Background: a laboratory oven is wrapped in mineral fibre inside a sheet steel shell. The shell has two sides and a back, but nothing under the insulation.

Requirements, measured from the shell's front edge and from the underside of the insulation:

- Carry insulation and liner, about 6 kg spread evenly. A sag of 4 mm is allowed.
- Fit between the shell's side walls, 381 mm apart inside, and its back wall at 265.5 mm.
- Go in from the front and be fixed through the side walls, which are 1.5 mm thick and reached from outside.
- Stay within 27 mm below the insulation, where a cable passes. In the front 75 mm the cable climbs to a door sensor, 67 mm in from the right wall, whose top is only 5.5 mm below the insulation.
- Stand the warmth outside the insulation, without paint that could smell.
- 200 a year.

A flat sheet with its two ends folded down does the job. The 20 mm flanges lie against the shell's sides, above the cable's long run and well to the side of the sensor. Each has two pilot holes for 4.2 mm tapping screws, 50 and 220 mm from the front, so no nuts are needed where no hand reaches.

Galvanised sheet of 1.52 mm needs no paint. Treated as a strip resting on its ends, it sags 5 x 60 x 380³ / (384 x 210,000 x 76) = 2.7 mm under 60 N, and the screwed flanges reduce that. Even in the middle its underside then hangs 4.2 mm below the insulation, still higher than the sensor. The stress is about 29 MPa, so ribs would add nothing.

The sheet is 259.5 mm deep. It starts 4 mm behind the front edge and stops 2 mm before the back wall, clear of the shell's bends. Across, it is 380 mm wide between walls 381 mm apart. At the full 381 mm it would have no play, and would jam at the shell's stiff rear corners if a bend were slightly off. The screws close the 0.5 mm at each side, as they draw walls and flanges together. Laser cutting and two bends make it without tooling.

The model, in FreeCAD:

```python
"""Oven floor.

The origin is the middle of the oven's opening: y = 0 is the shell's front edge, and the insulation's underside is at z = -175.48.
"""

import FreeCAD as App
import Part
from FreeCAD import Vector

STEEL = 1.52
LINER = 0.61
FLANGE, FLANGE_HOLE = 20, 12  # outside length of a chassis flange, and its screws from the outer face
PILOT = {2.9: 2.3, 4.2: 3.3}
OVEN_W = 310
OVEN_H = 280
LINER_D = 230
INSULATION = 34.87
JACKET_W, JACKET_H, JACKET_D = (size + LINER + INSULATION for size in (OVEN_W / 2, OVEN_H / 2, LINER_D))


def block(half, top, radius):
    """A block as deep as the floor, from the flanges' ends up to top, with its upper side edges rounded."""
    bottom = -JACKET_H - FLANGE
    box = Part.makeBox(2 * half, JACKET_D - 6, top - bottom, Vector(-half, 4, bottom))
    edges = [e for e in box.Edges
             if abs(e.CenterOfMass.z - top) < 1e-4 and abs(abs(e.CenterOfMass.x) - half) < 1e-4]
    return box.makeFillet(radius, edges)


half = JACKET_W - 0.5  # 1 of play between the shell's sides, which the screws close
floor = block(half, -JACKET_H, 2 * STEEL).cut(block(half - STEEL, -JACKET_H - STEEL, STEEL))

# Pilots for tapping screws, through both flanges
holes = [Part.makeCylinder(PILOT[4.2] / 2, 2 * (JACKET_W + STEEL),
                           Vector(-JACKET_W - STEEL, y, -JACKET_H - FLANGE_HOLE), Vector(1, 0, 0))
         for y in (50, 220)]
floor = floor.cut(holes).removeSplitter()

result = floor
Part.show(result)
```
